This small part fixes an alarm clock's second hand to its shaft and finishes the centre of the face. Heights are from the shaft's end, positive towards the viewer.

1. Shaft: a steel pin, 1 mm in diameter, with a rounded end.
2. Second hand: 0.3 mm aluminium with its face at height 0, a 3.5 mm hole and a hub 5.4 mm across, which must be hidden. The two are joined for good before fitting.
3. Minute hand: its face turns at −2.6 mm.
4. Window: its back is at +2.2 mm and bends 0.75 mm inwards when pressed.
5. The cap and hand are pushed on from the front by hand, turn with the pin without slipping, and can be pulled off for repair.
6. Polished brass look, at a price that rules out turned metal. The mould has no sliding cores.
7. Yearly need: 50,000.

Moulded ABS, plated and lacquered, gives the polished look without turning. The dome is 5.8 mm across, to hide the hub, and 1.2 mm high. That leaves 1.0 mm to the window, and 0.25 mm when the window is pressed.

Behind the dome a neck fills the hand's hole. Heat spreads it into a head 4 mm across and 0.2 mm thick, which holds the hand for good without another part.

The socket is 2.8 mm across and reaches 2.3 mm back, which leaves 0.3 mm to the minute hand. A slit, 0.7 mm wide and 1.8 mm deep, parts it into two jaws. Their tips are 0.04 mm under the pin's diameter, so they spring onto it, and let the mould's core pin out. A taper in the mouth finds the pin.

The socket and the neck stay bare: 25 µm of plating and lacquer on each side would add 0.05 mm to a grip of 0.04, and a plated neck wouldn't spread under heat.

The model, in FreeCAD:

```python
"""Centre cap. A dome on a slit socket. Staking spreads its neck behind the second hand."""

import FreeCAD as App
import Part
from FreeCAD import Vector
import math

DIAL_DEPTH = 12.5
HAND_T = 0.3
SECOND_Z = 9.2
CAP_D, CAP_H, CAP_EDGE = 5.8, 1.2, 0.6
NECK_D, NECK_HOLE, STAKE_D, STAKE_H = 3.4, 3.5, 4, 0.2  # heat-staked behind the second hand
SOCKET_D, SOCKET_L, HOLE_PLAY = 2.8, 2.3, 0.04  # the pin slides in, up to its floor
SLIT_W, SLIT_DEEP, JAW_GRIP = 0.7, 1.8, 0.04  # the tips of its two jaws are so much under the pin
LEAD_IN, LEAD_L = 0.08, 0.4  # taper in its mouth
MOVEMENT_DEPTH = 17.2
PIN_D = 1
PIN_L = 13.9
NECK_L = (HAND_T * (NECK_HOLE**2 - SOCKET_D**2) + STAKE_H * (STAKE_D**2 - SOCKET_D**2)) / (NECK_D**2 - SOCKET_D**2)  # before staking
SOCKET_DEEP = PIN_L + SOCKET_L - (MOVEMENT_DEPTH - DIAL_DEPTH + SECOND_Z)
staked = True

bore, jaws, outside = (PIN_D + HOLE_PLAY) / 2, (PIN_D - JAW_GRIP) / 2, SOCKET_D / 2
floor, root, mouth = SOCKET_DEEP - SOCKET_L, SLIT_DEEP - SOCKET_L, -SOCKET_L
socket = [(0, floor), (bore, floor), (bore, root), (jaws, mouth + LEAD_L), (jaws + LEAD_IN, mouth), (outside, mouth)]
if staked:
    head = -HAND_T - STAKE_H
    neck = [(outside, head), (STAKE_D / 2, head), (STAKE_D / 2, -HAND_T), (NECK_HOLE / 2, -HAND_T), (NECK_HOLE / 2, 0)]
else:
    neck = [(outside, -NECK_L), (NECK_D / 2, -NECK_L), (NECK_D / 2, 0)]

# the dome is a sphere centred on the axis
rise = CAP_H - CAP_EDGE
dome_r = ((CAP_D / 2) ** 2 + rise**2) / (2 * rise)
dome_mid = (CAP_D / 4, CAP_H - dome_r + math.sqrt(dome_r**2 - (CAP_D / 4) ** 2))

points = [Vector(x, 0, z) for x, z in [(0, CAP_H), *socket, *neck, (CAP_D / 2, 0), (CAP_D / 2, CAP_EDGE)]]
outline = Part.makePolygon(points)
dome = Part.Arc(points[-1], Vector(dome_mid[0], 0, dome_mid[1]), points[0]).toShape()
profile = Part.Face(Part.Wire([*outline.Edges, dome]))
cap = profile.revolve(Vector(0, 0, 0), Vector(0, 0, 1), 360)
slit = Part.makeBox(SOCKET_D, SLIT_W, SLIT_DEEP, Vector(-SOCKET_D / 2, -SLIT_W / 2, mouth))

result = cap.cut(slit).removeSplitter()
Part.show(result)
```
